This beam ties the tops of the two legs of an end frame in an outdoor parking tower, and carries one end of the canopy. Take the middle of the legs' top ends, on their outer face, as the datum. The legs are 150 mm square and stand 875 mm either side of it; the beam goes on their outer faces, level with their tops.

Two canopy posts, 120 mm square, stand on it 860 mm either side, with their axes 60 mm out from the legs' faces. Their foot pads are 250 mm long and 120 mm deep. Three upright lugs, 100 mm wide, stand on its top at the middle and 290 mm either side. They only steady the chain's upper track.

Allow 5 kN down on each post: a quarter of a canopy of 0.8 t, and people at work on it. We need 60 a year.

The posts stand almost over the legs, so the beam hardly bends between them. What matters is the overhang: 5 kN at 60 mm is 0.3 kN m, which tries to roll the beam off each leg. A closed section resists that, and a tall one gives the weld a long grip on the leg.

I take S355 box section, 200 mm high, 120 mm deep and 6 mm thick. The depth matches the posts and their pads, so the load comes down on both side walls. The length of 1,900 mm runs to the outer faces of the two legs.

It is a plain square-sawn piece with no holes. Pads, lugs and legs are all welded to it, and it is painted with the frame. The open ends must be capped against rain.

The model, in build123d:

```python
"""Head beam. It lies along z from the middle of one end, with x up and y toward the legs; the brief's datum is at (100, 60, 950)."""

import math
from collections import namedtuple
from build123d import *

X, Y, Z = Vector(1, 0, 0), Vector(0, 1, 0), Vector(0, 0, 1)
Stock = namedtuple("Stock", "kind w h wall", defaults=(0, 0))  # w is the diameter of round stock
Cut = namedtuple("Cut", "stock length start end slant", defaults=(0, 0, "mitre"))  # a sawn length and the angles of its ends: a mitre runs across w, a bevel across h


def sin(degrees):
    return math.sin(math.radians(degrees))


def cos(degrees):
    return math.cos(math.radians(degrees))


HEAD_BEAM = Cut(Stock("box", 200, 120, 6), 1900)


def profile(stock, plane=Plane.XY):
    """The section of a stock bar: w along x, h along y. Channels stand on their back, angles on their corner."""
    with BuildSketch(plane) as s:
        if stock.kind == "box":
            RectangleRounded(stock.w, stock.h, 2 * stock.wall)
            RectangleRounded(stock.w - 2 * stock.wall, stock.h - 2 * stock.wall, stock.wall, mode=Mode.SUBTRACT)
        elif stock.kind == "channel":
            Rectangle(stock.w, stock.h, align=(Align.CENTER, Align.MIN))
            with Locations((0, stock.wall)):
                Rectangle(stock.w - 2 * stock.wall, stock.h, align=(Align.CENTER, Align.MIN), mode=Mode.SUBTRACT)
        elif stock.kind == "angle":
            Rectangle(stock.w, stock.wall, align=Align.MIN)
            Rectangle(stock.wall, stock.h, align=Align.MIN)
        elif stock.kind == "rect":
            Rectangle(stock.w, stock.h)
        else:
            Circle(stock.w / 2)
            if stock.wall:
                Circle(stock.w / 2 - stock.wall, mode=Mode.SUBTRACT)
    return s.sketch


def saw(cut):
    """A length of stock along z, mitred about y or bevelled about x."""
    before, after = (cut.stock.w if angle else 0 for angle in (cut.start, cut.end))
    lean = X if cut.slant == "mitre" else Y
    extrude(profile(cut.stock, Plane.XY.offset(-before)), before + cut.length + after)
    if cut.start:
        split(bisect_by=Plane((0, 0, 0), z_dir=Z * cos(cut.start) - lean * sin(cut.start)), keep=Keep.TOP)
    if cut.end:
        split(bisect_by=Plane((0, 0, cut.length), z_dir=Z * cos(cut.end) - lean * sin(cut.end)), keep=Keep.BOTTOM)


with BuildPart() as p:
    saw(HEAD_BEAM)

result = p.part
```
